This rib walls off the inboard side of a drone's battery bay and shapes the wing root, 169 mm from the centreline. Positions are x aft of the nose and z above the chord plane, in mm.

- Skins: from the lines data; a 20 mm glass tape laps the leading-edge seam inside.
- Spars, 4 thick, at x 424 and 562, slotted from the top down to z 4.
- Wing tube, 20.64 diameter, at x 408, z 6.
- Radio shelf, 56 x 2, at x 318, z -15.
- Bay floor, 2 thick: two 30 mm tabs at x 460 and 510, z -13.
- Sockets: 8 x 16 high at x 541, z 2; 5 x 10 high at x 508, z 4.
- Servo lead at x 555, z -8.
- A 3 mm lid bolt at x 531, just under the upper skin.

The 0.9 kg pack lands at 31 g; assume half reaches this rib, 137 N. Yearly need: 300, both hands.

So many neighbours cross this rib that its main task is to locate them. A flat 2 mm plywood plate, laser cut, does that in one operation, and turned over it serves the other side.

Slots from the lower edge up to z 4 interlock with the spars. Every slot has 0.2 mm of play, and so does the hole for the wing tube. The floor's two tabs give 2 x 30 x 2 = 120 mm² of wood, so 137 N shears them at 1.1 MPa.

The front edge stops 12 mm behind the leading edge to clear the glass tape, and the tail stops 22 mm short of the trailing edge. The lid bolt gets a 3.5 mm hole. Four 20 mm holes and a 62 x 14 mm window lighten the plate between the crossings.

CAD program (CadQuery, mm):

```python
"""Bay rib, drawn flat: x runs aft from the nose, y is the brief's z, and the thickness is centred on z = 0."""

import math
import cadquery as cq

SHELL = 0.75
BOND = 0.15
LID_GAP = 0.35
RIB_NOSE = 12
THICK, THIN, SLOT_PLAY = 4, 2, 0.2
POD = [(0, 84, 80, 84, 2), (85, 84, 80, 84, 2), (200, 84, 82, 85, 2.3), (350, 84, 84, 80, 2.5), (500, 84, 78, 70, 2.5),
       (620, 80, 65, 60, 2.5), (720, 71, 52, 51, 2.4), (810, 55, 45, 45, 2.1), (890, 40, 40, 40, 2), (980, 23, 34, 34, 2)]
NOSE_R, POD_END, TAIL_R, BLEND = 84, 890, 50, 16
LEAD = [(0, 68), (80, 112), (120, 164), (160, 211), (240, 272), (300, 303), (350, 322), (480, 359), (620, 404), (760, 462), (880, 532), (1070, 680)]
TRAIL_X, TRAIL_FILLET, TRAIL_FILLET_Y, TRAIL_SWEEP = 732, 62, 125, 11
JOINT_Y = 350
FULL_NOSE, FULL_TAIL, CAMBER, REFLEX = 0.155, 0.04, 0.12, 0.8  # a reflexed section, 11% thick
BAY_X0 = 426
BAY_X1 = 560
BAY_Y0 = 170
BAY_FLOOR_Z = -12
CATCH = (26, 8, 9)
CATCH_PIN = 3
CATCH_DROP = 5.5
CATCH_X = 531
PLUG_X = 541
PLUG_Z = 2
XT60 = (16, 13, 8)
XT30_AT = (508, 4)
XT30 = (10, 8, 5)
FLOOR_TABS_X, FLOOR_TAB = (460, 510), 30
LEAD_HOLE = (555, -8, 5)
MAIN_X = BAY_X0 - THICK / 2
REAR_X = BAY_X1 + THICK / 2
BAY_RIB_Y = BAY_Y0 - THIN / 2
BAY_RIB_LAP_Z = 4
TUBE_X = 408
TUBE_Z = 6
SOCKET = (20.637, 0.7)
SHELF_X = 318
SHELF = (56, 122)
SHELF_Z = -15


def tan(degrees):
    return math.tan(math.radians(degrees))


def cos(degrees):
    return math.cos(math.radians(degrees))


def steps(first, last, count):
    return [first + (last - first) * k / count for k in range(count + 1)]


def crowded(first, last, count):
    """Steps that crowd towards both ends."""
    return [first + (last - first) * (1 - cos(a)) / 2 for a in steps(0, 180, count)]


def fair(rows, column=1):
    """A batten through one column of a table of offsets."""
    xs, vs = [r[0] for r in rows], [r[column] for r in rows]
    h, m = [b - a for a, b in zip(xs, xs[1:])], [0.0] * len(rows)
    for _ in range(40):
        for i in range(1, len(h)):
            m[i] = (6 * ((vs[i + 1] - vs[i]) / h[i] - (vs[i] - vs[i - 1]) / h[i - 1]) - h[i - 1] * m[i - 1] - h[i] * m[i + 1]) / (2 * (h[i - 1] + h[i]))

    def batten(x):
        i = min(max(sum(start <= x for start in xs) - 1, 0), len(h) - 1)
        b = (x - xs[i]) / h[i]
        a = 1 - b
        return a * vs[i] + b * vs[i + 1] + ((a**3 - a) * m[i] + (b**3 - b) * m[i + 1]) * h[i] ** 2 / 6

    return batten


def ramp(value, radius):
    """max(value, 0) with its corner rounded."""
    return radius * math.log1p(math.exp(value / radius)) if value < 30 * radius else value


lead = fair([(-y, x) for y, x in LEAD[:0:-1]] + LEAD)
pod_width, pod_height, pod_depth, pod_fullness = (fair(POD, k) for k in (1, 2, 3, 4))


def trail(y):
    return TRAIL_X + TRAIL_FILLET * math.exp(-((y / TRAIL_FILLET_Y) ** 2)) + ramp(abs(y) - JOINT_Y, 15) * tan(TRAIL_SWEEP)


def aerofoil(x, front, back):
    """The camber line's height and the square of half the thickness."""
    u = min(max((x - front) / (back - front), 0), 1)
    return CAMBER * (back - front) * u * (1 - u) * (REFLEX - u), (x - front) * (back - x) * (FULL_NOSE + (FULL_TAIL - FULL_NOSE) * u) ** 2


def off(x, y, z):
    """About how far a point lies outside the lines: the wing and the pod, filleted into each other."""
    front, back = lead(y), trail(y)
    camber, square = aerofoil(x, front, back)
    core = ramp(square, 40)
    wing = math.sqrt((z - camber) ** 2 + core - square + max(front - x, x - back, 0) ** 2) - math.sqrt(core)
    wide, high, n = pod_width(x), (pod_height if z > 0 else pod_depth)(x), pod_fullness(x)
    ends = max(1 - x / NOSE_R, 0) + max(x - POD_END - 10, 0) / TAIL_R
    pod = (math.hypot(ends, (abs(y / wide) ** n + abs(z / high) ** n) ** (1 / n)) - 1) * wide
    return wing - ramp(wing - pod, BLEND)


def crossing(distance, inside, outside):
    for _ in range(22):
        middle = (inside + outside) / 2
        inside, outside = (middle, outside) if distance(middle) < 0 else (inside, middle)
    return (inside + outside) / 2


def normal(x, y, z):
    e = 0.01
    return cq.Vector(off(x + e, y, z) - off(x - e, y, z), off(x, y + e, z) - off(x, y - e, z), off(x, y, z + e) - off(x, y, z - e)).normalized()


def chord(y):
    return tuple(crossing(lambda x: off(x, y, 0), (lead(y) + trail(y)) / 2, end) for end in (-20, 975))


def height(x, y, out=0.0):
    """z of the upper surface, out beyond the lines."""
    z = crossing(lambda z: off(x, y, z), 0, 120)
    return z + out / normal(x, y, z).z if out else z


def tangent(x, y, out, heading):
    """A place on the upper surface, z along its normal."""
    z, up = height(x, y, out), normal(x, y, height(x, y))
    along = cq.Vector(*heading)
    return cq.Plane(origin=(x, y, z), xDir=along - up * up.dot(along), normal=up)


def headroom(y, wide, x, side):
    """How far a plate can reach up or down under the skin and its glue."""
    return min(side * crossing(lambda z: off(x + dx, y + dy, z), 0, side * 120) for dx in (-BOND, BOND) for dy in (-wide / 2 - BOND / 2, wide / 2 + BOND / 2)) - BOND


def rib_edge(y, wide, xs, side):
    """The edge of a plate that stands under the skin."""
    return [(x, side * headroom(y, wide, x, side)) for x in xs]


FLOOR_SLOTS = [(x, BAY_FLOOR_Z - THIN / 2) for x in FLOOR_TABS_X]


def full_chord(y, nose=5, tail=22):
    front, back = chord(y)
    return crowded(front + nose, back - tail, 24)


def catch_hole(catch, y):
    """Where the catch's bolt meets a rib."""
    bolt = catch.toWorldCoords((0, 0, -CATCH_DROP))
    point = bolt + catch.xDir * ((y - bolt.y) / catch.xDir.y)
    return point.x, point.z


catch = tangent(CATCH_X, BAY_Y0 + CATCH[0] / 2 + 1, SHELL + LID_GAP - BOND, (0, -1, 0))
stations = full_chord(BAY_RIB_Y, RIB_NOSE)
lower = rib_edge(BAY_RIB_Y, THIN, stations, -1)
upper = rib_edge(BAY_RIB_Y, THIN, stations, 1)

rib = (
    cq.Workplane("XY", origin=(0, 0, -THIN / 2))
    .spline(lower)
    .lineTo(*upper[-1])
    .spline(upper[::-1])
    .close()
    .extrude(THIN)
)

# Half-lap slots from the lower edge
rib = (
    rib.pushPoints([(x, BAY_RIB_LAP_Z - 100) for x in (MAIN_X, REAR_X)])
    .rect(THICK + SLOT_PLAY, 200 + SLOT_PLAY)
    .cutBlind(THIN)
)

rib = rib.pushPoints([(TUBE_X, TUBE_Z)]).circle((SOCKET[0] + SLOT_PLAY) / 2).cutBlind(THIN)

# Slots that take a tab or a part of that size
for centres, wide, high in (
    ([(SHELF_X, SHELF_Z)], SHELF[0], THIN),
    (FLOOR_SLOTS, FLOOR_TAB, THIN),
    ([(PLUG_X, PLUG_Z)], XT60[2], XT60[0]),
    ([XT30_AT], XT30[2], XT30[0]),
):
    rib = rib.pushPoints(centres).rect(wide + SLOT_PLAY, high + SLOT_PLAY).cutBlind(THIN)

for centres, d in (
    ([LEAD_HOLE[:2]], LEAD_HOLE[2]),
    ([catch_hole(catch, BAY_RIB_Y)], CATCH_PIN + 0.5),
    ([(260, 4), (368, 6), (450, 8), (482, 5)], 20),
):
    rib = rib.pushPoints(centres).circle(d / 2).cutBlind(THIN)

# Window with rounded corners, 62 x 14
rib = rib.pushPoints([((578 + 640) / 2, 0)]).rect(62 - 2 * 6, 14 - 2 * 6).offset2D(6).cutBlind(THIN)

result = rib
```
